Two taper roller bearings on one fixed spindle need something between their inner rings, so that a single nut can clamp both without pinching the rollers. Take the lower ring's upper face as zero; the upper ring's lower face is at 40 mm. The lower ring has a 60 mm bore and a face about 66 mm across. The upper has a 45 mm bore and a face about 52 mm across. Between them the spindle is 60 mm up to 2 mm, then tapers to 45 mm at 36 mm. The cages turn close by: keep within 70 mm diameter at the bottom and 57 mm at the top.

The nut presses with about 20 kN. The housing's bearing shoulders vary a little from one to the next, and the finished joint must have no play. The part runs in grease. We build 300 machines a year, with one in each.

This is a sleeve in pure compression whose length decides the bearings' play. I turn it from thick S355 tube and face it last, to suit its own hub and bearings, so the 40 mm is a nominal length.

It follows the spindle. The bore is 60.3 mm at the foot and 45.3 mm at the top, with a cone between that clears the spindle's taper by about 0.4 mm. Outside, it is 66 mm for the first 15 mm, then tapers to 52 mm, so each end matches its ring's face and stays inside the cage. After the chamfers, the smaller end face still has 408 mm², so 20 kN presses it at 49 MPa.

It stays bare and oiled, because a coating would spoil the faced length.

The model, in build123d:

```python
"""Slew spacer, upright along z. The lower ring's upper face, zero in the brief, lies here at z = 33, and the upper ring's lower face at z = 73."""

from collections import namedtuple
from build123d import *

Cone_bearing = namedtuple("Cone_bearing", "bore outer width cup roller count angle")
SEAT_FREE = 0.02
FOOT_BEARING = Cone_bearing(60, 85, 17, 14, 5.8, 34, 12.5)  # 32912, below
SLEW_BEARING = Cone_bearing(45, 75, 20, 15.5, 7, 23, 14.5)  # 32009, above
SLEW_LOW, SLEW_HIGH = 16, 93  # the backs of the two cones
SPINDLE_THREAD = 40
SLEW_SPACER_FOOT, SLEW_SPACER_TOP = 66, 52  # the nut clamps both cones on this spacer, which is faced to leave no play


def steps(*rows):
    """The (radius, z) line of a stepped round. A row is diameter, from, to, and the chamfers at its two ends; a bore's chamfers are negative."""
    line = []
    for d, low, high, first, last in rows:
        line += [(d / 2 - first, low), (d / 2, low + abs(first))] if first else [(d / 2, low)]
        line += [(d / 2, high - abs(last)), (d / 2 - last, high)] if last else [(d / 2, high)]
    return line


def half_section(outside, bore=None):
    bore = bore or [(0, outside[0][1]), (0, outside[-1][1])]
    with BuildSketch(Plane.XZ) as section:
        with BuildLine():
            Polyline(*outside, *bore[::-1], close=True)
        make_face()
    return section.sketch


HUB_SEATS = (SLEW_LOW + FOOT_BEARING.width, SLEW_HIGH - SLEW_BEARING.width)
SPINDLE_RELIEF = (SPINDLE_THREAD - 2.4, SLEW_HIGH - 4, SLEW_HIGH - 1)
FOOT_SEAT = (FOOT_BEARING.bore - SEAT_FREE, SLEW_LOW, HUB_SEATS[0] + 2)
SLEW_SEAT = (SLEW_BEARING.bore - SEAT_FREE, HUB_SEATS[1] - 4, SPINDLE_RELIEF[1])
SLEW_SPACER_OUTSIDE = steps((SLEW_SPACER_FOOT, HUB_SEATS[0], HUB_SEATS[0] + 15, 0.3, 0), (SLEW_SPACER_TOP, HUB_SEATS[1] - 3, HUB_SEATS[1], 0, 0.3))
SLEW_SPACER_INSIDE = steps((FOOT_BEARING.bore + 0.3, HUB_SEATS[0], FOOT_SEAT[2] + 1, -0.5, 0), (SLEW_BEARING.bore + 0.3, SLEW_SEAT[1] + 1, HUB_SEATS[1], 0, 0))
outside = SLEW_SPACER_OUTSIDE
bore = SLEW_SPACER_INSIDE

with BuildPart() as part:
    revolve(half_section(outside, bore), Axis.Z)

result = part.part
```
